On the connector panel at a robot's foot there is a spare 13 mm hole, kept for a data cable that some customers add later. Until then it must be shut against carton dust and stray fingers, and a customer's fitter must be able to open it with a hand tool. The panel is 6.35 mm steel and may be tapped. Measured from the hole's centre, a connector housing begins 23 mm to one side and a socket's flange 25 mm below. Forklifts and pallets pass close by. No water, no pressure. 400 pieces a year, as cheap as possible.

A flat square plate does this. I make it 40 x 40 mm, so it stops 3 mm short of the connector housing and 5 mm short of the socket, and overlaps the 13 mm hole by more than 13 mm all round. That overlap on a flat panel keeps dust out without a gasket.

Four M4 screws on a 28 mm square go into threads in the panel, through 4.5 mm holes. A hex key opens it.

The plate is 6.35 mm S235. The load would allow much less, but this thickness stays flat under its screws and shrugs off a knock. It is cut complete by laser, holes included, with 5 mm corners so that nothing catches, and then painted. There is no bend and no second operation, which is what keeps it cheap.

CAD program (FreeCAD, mm):

```python
"""Fieldbus cover."""

import FreeCAD as App
import Part
from FreeCAD import Vector

CLEAR = {3: 3.4, 4: 4.5, 5: 5.5, 6: 6.6, 8: 9, 10: 11, 12: 13.5, 16: 17.5, 20: 22}
SHEET = 6.35


def corners(dx, dy):
    return [Vector(i * dx / 2, j * dy / 2, 0) for i, j in ((-1, -1), (1, -1), (1, 1), (-1, 1))]


BUS_COVER = (40, 40)
BUS_SCREWS = corners(28, 28)

outline = BUS_COVER
thick = SHEET
holes = [(BUS_SCREWS, CLEAR[4])]
r = 5

wide, high = outline
blank = Part.makeBox(wide, high, thick, Vector(-wide / 2, -high / 2, 0))
uprights = [
    e for e in blank.Edges
    if e.BoundBox.ZLength > thick / 2
]
plate = blank.makeFillet(r, uprights)

for places, d in holes:
    for place in places:
        plate = plate.cut(Part.makeCylinder(d / 2, thick + 2, place - Vector(0, 0, 1)))

result = plate
Part.show(result)
```
